A control cabinet of 90 kg stands on four corner posts, and this brief is for the two at the rear, 120 a year, which also hold the removable back sheet. Starting from the post's lower end, a welded-in foot thread enters with a plug 25.6 mm square above a 30 mm square flange, cross members of 30 mm square tube join at 49 to 79 mm and again flush with the top at 937.5 mm, and the back sheet's M5 screws enter the rear face on its centre line at 127, 507 and 887 mm. On an uneven floor two feet may carry everything, and the back comes off for every service.

The foot plug and the cross members settle the section: 30 mm square tube with a 2 mm wall, whose 26 mm bore takes the plug with 0.4 mm of play. It is S235, sawn square at both ends to 937.5 mm.

Load doesn't matter here. If two posts carry the whole cabinet, each takes 440 N on about 215 mm² of steel, or 2 MPa.

The back sheet is unscrewed often, and a 2 mm wall holds only two and a half turns of an M5 thread. Three Ø7 holes in the rear face therefore take rivet nuts. They are drilled in a jig and masked while the welded frame is coated.

The holes lie on the centre line of the face, so one part serves both the left and the right corner.

The model, in build123d:

```python
"""Cabinet rear post. It lies along x, with its lower end at x = 0; its rear face looks toward +y."""

from build123d import *

RIVET_HOLE = {4: 6, 5: 7, 6: 9}
SHEET_T = 1.5
CABINET = (628, 334, 960)
CABINET_SILL = 100
CABINET_TUBE = 30
CABINET_FOOT = (56, 18)
DOWN = (Align.CENTER, Align.CENTER, Align.MAX)


def facing(origin, z_dir, x_dir=None):
    """A place on a face whose outward normal is z_dir."""
    return Plane(origin, x_dir or ((0, 1, 0) if abs(z_dir[0]) > 0.9 else (1, 0, 0)), z_dir).location


def drill(d, depth):
    """A hole down from each current location."""
    Cylinder(d / 2, depth, align=DOWN, mode=Mode.SUBTRACT)


SIDES = {"+y": (0, 1, 0), "-y": (0, -1, 0), "+z": (0, 0, 1), "-z": (0, 0, -1)}
CABINET_SECTION = (CABINET_TUBE, 2, 4)
CABINET_TOP = CABINET[2] - SHEET_T
CABINET_PANEL_H = CABINET_TOP - CABINET_SILL - 2
CABINET_POST_L, PANEL_Z = CABINET_TOP - CABINET_FOOT[1] - 3, CABINET_SILL + CABINET_PANEL_H / 2
BACK_ROWS = (-380, 0, 380)  # screws of the back
section = CABINET_SECTION
length = CABINET_POST_L
mitre = (False, False)
holes = [("+y", PANEL_Z + z - CABINET_FOOT[1] - 3, RIVET_HOLE[5]) for z in BACK_ROWS]

size, wall, r = section
with BuildPart() as part:
    with BuildSketch(Plane.YZ):
        RectangleRounded(size, size, r)
        RectangleRounded(size - 2 * wall, size - 2 * wall, r - wall, mode=Mode.SUBTRACT)
    extrude(amount=length)
    if mitre[0]:
        split(bisect_by=Plane((size / 2, 0, 0), z_dir=(1, 0, 1)))
    if mitre[1]:
        split(bisect_by=Plane((length - size / 2, 0, 0), z_dir=(-1, 0, 1)))
    for side, along, d, *across in holes:
        with Locations(facing(Vector(along, 0, 0) + Vector(SIDES[side]) * size / 2, SIDES[side]) * Pos(0, sum(across))):
            drill(d, wall + 0.5)

result = part.part
```
